A battery aircraft shows its charge by four lamps beside a power button, on a flat painted facet under its nose. We need the facing plate that frames them there. From the plate's centre, along one line, light pipes 3.9 mm across come through at -17, -10, -3 and +4 mm, and a round rubber button 10.8 mm across sits at +14.5 mm and must move freely. The flat area is 60 x 20 mm. Expect rain, sun and a gloved thumb; 300 a year.

Nothing loads this plate but a thumb, so 1 mm acrylic sheet is enough, cut by laser in one pass with its holes. At 300 a year a moulded bezel would need a tool for a flat shape that a drawing file can cut.

The outline follows what it frames. A round-ended strip, 50 x 8 mm, carries the four lamps, with 2 mm of material above and below each 4 mm hole. That is too narrow for the button, so the strip swells there into a 14 mm circle, which leaves a rim of 1.5 mm round an 11 mm hole. The button has 0.1 mm all round.

Between the last lamp and the button 3 mm of sheet remains. The plate has no screw holes: its whole back is there for the adhesive, and its outline has no corners apart from the small ones where circle and strip meet.

The part in CadQuery (millimetres):

```python
"""Gauge window."""

import cadquery as cq

WINDOW_L, WINDOW_W, WINDOW_LOBE, WINDOW_T = 50, 8, 14, 1
LAMP_XS = (-17, -10, -3, 4)
LAMP_D = 4
BUTTON_X = 14.5
BUTTON_D = 11

window = (
    cq.Workplane("XY")
    .slot2D(WINDOW_L, WINDOW_W)
    .extrude(WINDOW_T)
    .union(
        cq.Workplane("XY")
        .center(BUTTON_X, 0)
        .circle(WINDOW_LOBE / 2)
        .extrude(WINDOW_T)
    )
)

holes = (
    cq.Workplane("XY")
    .pushPoints([(x, 0) for x in LAMP_XS])
    .circle(LAMP_D / 2)
    .extrude(WINDOW_T)
    .union(
        cq.Workplane("XY")
        .center(BUTTON_X, 0)
        .circle(BUTTON_D / 2)
        .extrude(WINDOW_T)
    )
)

result = window.cut(holes)
```
